- Purpose: buoyancy for the first tail link of a robot fish, so that the fish stays upright when the tail bends. About 0.1 kg of lift is wanted, placed high rather than low.
- Datum: the joint's upright axis; x aft, z up.
- Shell: about 89 mm wide inside at its narrowest, crown at about z = 85. A web's rear face stands at x = -6.5; the float is bonded here.
- Arms on the centre line: the tabs that the shell's webs are screwed to stand just ahead of the webs, 31 mm wide up to z = 70 and 50 mm wide down to z = -42.5. The shell, with the float in it, slides on from aft over the links behind, whose arms are 31 mm wide and reach from z = -51.5 to 61.
- Four M3 screws with 7 mm washers hold the webs to the tabs. They are driven from aft, past the float, at y = ±11.5, z = 66 and y = ±21, z = -38.5.
- Servo case: 29 mm wide, R19 at the rear, turns ±35° about the axis relative to the shell, below z = 40. Cables swing under it.
- The next link's servo case starts at x = 20.5.
- The next joint's silicone skirt has soft flaps on both flanks, from z = -34 to 44. In a bend, the next servo case and the arms push those on the inside outward, and they reach forward beside the arms to ahead of x = 18.5. They must stay free.
- It goes in through the shell's open rear.
- Water pressure to 0.04 MPa, permanently wet.
- 100 a year.

The free room is an arch round the arm and the servo case, between the web and the next case. Rigid closed-cell foam keeps its volume at 0.04 MPa. I mill the outline from 25 mm sheet, which fills x = -6.5 to 18.5 and leaves 2 mm to the next case.

The outside follows the shell with 0.8 mm of play. A slot 32 mm wide, up to z = 71, passes the upper arms and leaves the upper screws free: their washers reach 15 mm from the middle and z = 69.5. A window 51 mm wide, up to z = 50, passes the lower arms, leaves the lower screws free, whose washers reach 24.5 mm from the middle, and clears the servo case: turned by 35°, the case's side reaches 14.5 / cos 35° + 6.5 × tan 35° = 22 mm from the middle, and the window gives 25.5. Its top leaves 6 mm over the skirt's flaps, which reach z = 44.

About 18 mm of foam remains at the flanks and 13 mm over the arm. The legs stop at z = -68, since foam lower down would work against staying upright. The volume is about 0.12 litres, so it lifts roughly 0.1 kg. The shell does not narrow too much aft, so the arch stays in one piece.

The part in CadQuery (millimetres):

```python
"""First float, drawn lying down: its x runs across the fish, its y is the brief's z, and its z runs aft from the web's rear face, the brief's x = -6.5.

The functions measure x from the fish's snout; the joint's axis is at 336 there."""

import math
import cadquery as cq

SKIN = [(0, 3, 36, 43), (5, 11, 24, 47), (15, 18, 4, 51), (30, 26, -18, 55), (50, 34, -39, 60), (75, 42, -57, 65), (105, 48, -69, 70),
        (150, 52, -79, 76), (200, 54, -87, 83), (260, 54, -94, 89), (310, 53, -97, 91), (355, 50, -98, 92), (420, 44, -96, 91),
        (485, 36, -90, 86), (520, 31, -82, 78), (548, 27, -70, 68), (575, 21, -52, 54), (595, 15, -39, 41), (612, 9, -32, 35)]
FULLNESS = 2.2  # of the sections; 2 would be an ellipse
SHELL_WALL = 2.2
JOINTS = [(336, 35, 50, 16.5, 0.18), (400, 35, 46.5, 18.5, 0.22), (476, 35, 37, 11.5, 0.2), (540, 30, 26.5, 3.5, 0.08)]
AXES = [j[0] for j in JOINTS]
LIP_AHEAD = 5
LIP_STEP = 3.2
TAIL_RINGS = (596, 604, 612)
SKIRT_FLARES = [60, 43, 40, 31]  # degrees ahead of the beam; beyond that the ball's outline runs straight on
PAD_BOTTOM = -28
ARM_T = 3.04
ARM_W = 31
TAB_X = -14
WEB_X = TAB_X + ARM_T
WEB_T = 4.5
FLOAT_T, FLOAT_PLAY, FLOAT_R, FLOAT_SLOT = 25, 0.8, 5, ARM_W + 1
FLOAT_SPANS = [(-68, 90), (-85, 83), (-68, 63)]  # foot and top, by link
FLOAT_SLOTS = [[(-80, 71)], [(-68, 62)] * 2, [(-62.5, 53), (-51, 53)]]  # foot and top, by link and row
FLOAT_WINDOWS = [[(51, -80, 50)], [(47, PAD_BOTTOM, 25), (50, -38, 49)], [(47, PAD_BOTTOM, 25), (43, -40, 27)]]


def along(rows, x):
    """The sizes at x, on smooth curves through the rows that never overshoot them."""
    k = min(max(sum(r[0] <= x for r in rows) - 1, 0), len(rows) - 2)
    rate = lambda i, c: (rows[i + 1][c] - rows[i][c]) / (rows[i + 1][0] - rows[i][0])

    def slope(i, c):
        p, q = rate(max(i - 1, 0), c), rate(min(i, len(rows) - 2), c)
        return 2 * p * q / (p + q) if p * q > 0 else 0

    h = rows[k + 1][0] - rows[k][0]
    t = (x - rows[k][0]) / h
    return tuple((1 + 2 * t) * (1 - t) ** 2 * rows[k][c] + t * (1 - t) ** 2 * h * slope(k, c) + t * t * (3 - 2 * t) * rows[k + 1][c]
                 + t * t * (t - 1) * h * slope(k + 1, c) for c in (1, 2, 3))


def skin(x):
    return along(SKIN, x)


def inside(size, wall):
    """The sizes of the room within a wall."""
    def room(x):
        slopes = [b - a for a, b in zip(size(x - 0.5), size(x + 0.5))]
        return tuple(v + way * wall * math.hypot(1, s) for v, way, s in zip(size(x), (-1, 1, -1), slopes))
    return room


def spot(size, turn):
    """A point of the section: turn is 0 on the back and 180 on the belly."""
    w, low, high = size
    s, c = math.sin(math.radians(turn)), math.cos(math.radians(turn))
    r = (abs(s) ** FULLNESS + abs(c) ** FULLNESS) ** (-1 / FULLNESS)
    return w * r * s, (low + high) / 2 + (high - low) / 2 * r * c


def section(size):
    points = [spot(size, 180 + 15 * n) for n in range(24)]
    return cq.Workplane("XY").spline(points, periodic=True, parameters=list(range(25)), makeWire=True)


def ball_size(k):
    """Sizes of the ball about joint k; beyond its angle in SKIRT_FLARES the outline runs straight on."""
    axis, _, radius, *_ = JOINTS[k]
    _, low, high = skin(axis - LIP_AHEAD)
    mid, half = (low + high) / 2, (high - low) / 2 - LIP_STEP

    def size(x):
        ahead = (axis - x) / radius
        turn = min(math.asin(min(ahead, 1)), math.radians(SKIRT_FLARES[k]))
        share = (1 - ahead * math.sin(turn)) / math.cos(turn)
        return radius * share, mid - half * share, mid + half * share
    return size


def shell_size(k):
    """Sizes of the shell behind joint k: a ball under the lip ahead, a slight waist where that lip sweeps, then the skin."""
    axis, swing, radius, nose, slant = JOINTS[k]
    rows = [(x, *ball_size(k)(x)) for x in (axis - (nose + 3) * n / 4 for n in range(4, -1, -1))]
    _, _, low, high = rows[-1]
    swept = math.radians(swing + 2) - math.atan(slant) - math.asin(LIP_AHEAD / radius)
    waist = axis + radius * math.sin(swept)
    w, waist_low, waist_high = skin(waist)
    rows.append((waist, min(w, radius * math.cos(swept)), max(low - 2.5, waist_low), min(high + 2.5, waist_high)))
    rows += [(x, *skin(x)) for x in range(round(waist) + 18, TAIL_RINGS[-1], 9)]
    return lambda x: along(rows, x)


def float_x(k, row=0):
    return AXES[k] + WEB_X + WEB_T + row * FLOAT_T


def float_section(k, x0, x1):
    """The largest section that lies free in a shell from x0 to x1."""
    room = inside(shell_size(k), SHELL_WALL + FLOAT_PLAY)
    rooms = [room(x) for x in (x0, (x0 + x1) / 2, x1)]
    return section((min(r[0] for r in rooms), max(r[1] for r in rooms), min(r[2] for r in rooms)))


def block(width, low, high):
    return cq.Workplane("XY").box(width, high - low, FLOAT_T, centered=(True, False, False)).translate((0, low, 0))


k = 0
row = 0

(foot, top), (slot_foot, slot_top), (wide, low, high) = FLOAT_SPANS[k], FLOAT_SLOTS[k][row], FLOAT_WINDOWS[k][row]
slot = block(FLOAT_SLOT, slot_foot, slot_top).edges("|Z").fillet(FLOAT_R)
window = block(wide, low, high).edges("|Z").fillet(FLOAT_R)
arch = (
    float_section(k, float_x(k, row), float_x(k, row + 1))
    .extrude(FLOAT_T)
    .intersect(block(120, foot, top))
    .cut(slot)
    .cut(window)
)

result = arch
```
